A water probe and an arming switch need a recess that is open to the sea, behind a window in an underwater vehicle's side hatch.

- Datum: the window's centre on the hatch's inside; x aft, depth inward.
- Window: 80 x 46 mm, corners R4. The hatch is 4 mm thick laminate; its inside is flat for 13 mm above and below the centre, then curves at 115 mm radius.
- The probe enters from aft, at a depth of 25 mm. Its flange seats at x = 52 mm, its 16 mm nose reaches 62 mm forward, and two M4 screws hold it, 19 mm above and below.
- The switch has a 20 mm round body on an M10 stud and faces out at x = -28 mm. With its key it is 40 mm tall, and must stay below the outer skin.
- No pressure difference; no screws through the hatch. 25 a year.

The key's height sets the depth. With the switch's seat 42 mm in, the key ends 2 mm inside the hatch's inner face, safe from ropes.

The well is an open box with a side boss, printed in ASA on its floor so that the walls rise without support. Walls and floor are 3 mm, enough with water on both sides. The opening matches the window, so there is no step to catch a glove.

A rim 7 mm wide surrounds it and follows the hatch's inner curve. That is the glue face, as screws aren't allowed. The rim stands out 4 mm beyond the walls, so its underside does need support in the print. The aft end is thickened to 12 mm, with a 16.6 mm hole for the probe's nose and two blind 5 mm holes, drilled out after printing, for M4 heat-set inserts. The probe's tip stops at x = -10 mm, 8 mm short of the switch's body.

CAD program (build123d, mm):

```python
"""Sensor well.

The origin lies on the hull's axis, at the middle of the hatch's length; x runs aft, z up.
The window's centre on the hatch's inside is at x = -77, y = -115, and depth runs toward +y.
"""

import math
from typing import NamedTuple
from build123d import *

HULL_R = 119
FLANK = 13
WALL = 4
INNER_R = HULL_R - WALL
SIDE_FROM = 1344
SIDE_TO = 1788
SIDE_X = (SIDE_FROM + SIDE_TO) / 2
WINDOW_X, WINDOW_L, WINDOW_H, WINDOW_CORNER = 1489, 80, 46, 4
POINT = 0.18  # height of a 140 degree drill point, over its diameter
HANG = (Align.CENTER, Align.CENTER, Align.MAX)


class Holes(NamedTuple):
    """Like holes. Each spot lies on the face where the hole starts, or where a head bears, with +Z pointing out."""

    spots: list
    d: float
    depth: float
    pitch: float = 0
    blind: bool = False
    sink: float = 0
    counter: tuple = ()  # diameter, and height above the spot
    reamed: bool = False

    @property
    def drill_d(self):
        return round(self.d - self.pitch + 0.001, 1) if self.pitch else self.d

    @property
    def drill_depth(self):
        return self.depth + 2 * self.pitch * self.blind


def turned(points):
    """The half section through (radius, z) corners; a third number bends the way to that corner to this radius."""
    with BuildSketch(Plane.XZ) as half:
        with BuildLine():
            for a, b in zip(points, [*points[1:], points[0]]):
                if len(b) > 2:
                    RadiusArc(a[:2], b[:2], b[2])
                elif math.dist(a[:2], b) > 1e-6:
                    Line(a[:2], b)
        make_face()
    return half.sketch


def drill(table):
    """Takes the holes of a table out of the piece that is being built."""
    for h in table:
        r, top = h.d / 2, max(h.sink, h.counter[0] if h.counter else 0, h.d) / 2
        mouth = [(top, h.counter[1] if h.counter else 0.3), (top, 0), (r, r - top if h.sink else 0)]
        foot = [(h.drill_d / 2, -h.depth), (h.drill_d / 2, -h.drill_depth), (0, -h.drill_depth - POINT * h.drill_d)] if h.blind else [(0, -h.depth)]
        with BuildPart(mode=Mode.PRIVATE) as bit:
            revolve(turned([(0, mouth[0][1]), *mouth, (r, -h.depth), *foot]), Axis.Z)
        with Locations(*h.spots):
            add(bit.part, rotation=(0, 0, 37), mode=Mode.SUBTRACT)


AFT = Rot(0, 90, 0)
PORT = Rot(90, 0, 0)


def section(r, x=0, flank=FLANK):
    """The hull's section at that radius."""
    with BuildSketch(Plane.YZ.offset(x)) as s:
        SlotOverall(2 * (r + flank), 2 * r, rotation=90)
    return s.sketch


def window_outline(grow=0):
    with BuildSketch(Plane.XZ) as s:
        with Locations((WINDOW_X - SIDE_X, 0)):
            RectangleRounded(WINDOW_L + 2 * grow, WINDOW_H + 2 * grow, WINDOW_CORNER + grow)
    return s.sketch


WELL_FLOOR, WELL_WALL, WELL_RIM, WELL_BOSS, PROBE_Y, PROBE_D = 70, 3, 7, 12, -90, 16
PROBE_SPOT = Pos(WINDOW_X - SIDE_X + WINDOW_L / 2 + WELL_BOSS, PROBE_Y, 0) * AFT
PROBE_SPOTS = [Pos(s * 19, 0, 0) for s in (-1, 1)]
SWITCH_SPOT, SWITCH_THREAD = Pos(WINDOW_X - SIDE_X - 28, -WELL_FLOOR - WELL_WALL, 0) * PORT, 10
WELL_HOLES = [Holes([PROBE_SPOT], PROBE_D + 0.6, WELL_BOSS + 1), Holes([SWITCH_SPOT], SWITCH_THREAD + 0.6, WELL_WALL + 1), Holes([PROBE_SPOT * s for s in PROBE_SPOTS], 5, 9, blind=True)]

with BuildPart() as p:
    extrude(window_outline(WELL_WALL).moved(Pos(0, -WELL_FLOOR, 0)), HULL_R, dir=(0, -1, 0))
    extrude(window_outline(WELL_RIM).moved(Pos(0, WELL_RIM - INNER_R, 0)), HULL_R, dir=(0, -1, 0))
    with Locations(PROBE_SPOT):
        Box(WINDOW_H + 2 * WELL_WALL, 2 * (-PROBE_Y - WELL_FLOOR), WELL_BOSS + WINDOW_CORNER, align=HANG)
    extrude(section(INNER_R), SIDE_X, both=True, mode=Mode.INTERSECT)
    extrude(window_outline().moved(Pos(0, -WELL_FLOOR - WELL_WALL, 0)), HULL_R, dir=(0, -1, 0), mode=Mode.SUBTRACT)
    drill(WELL_HOLES)

result = p.part
```
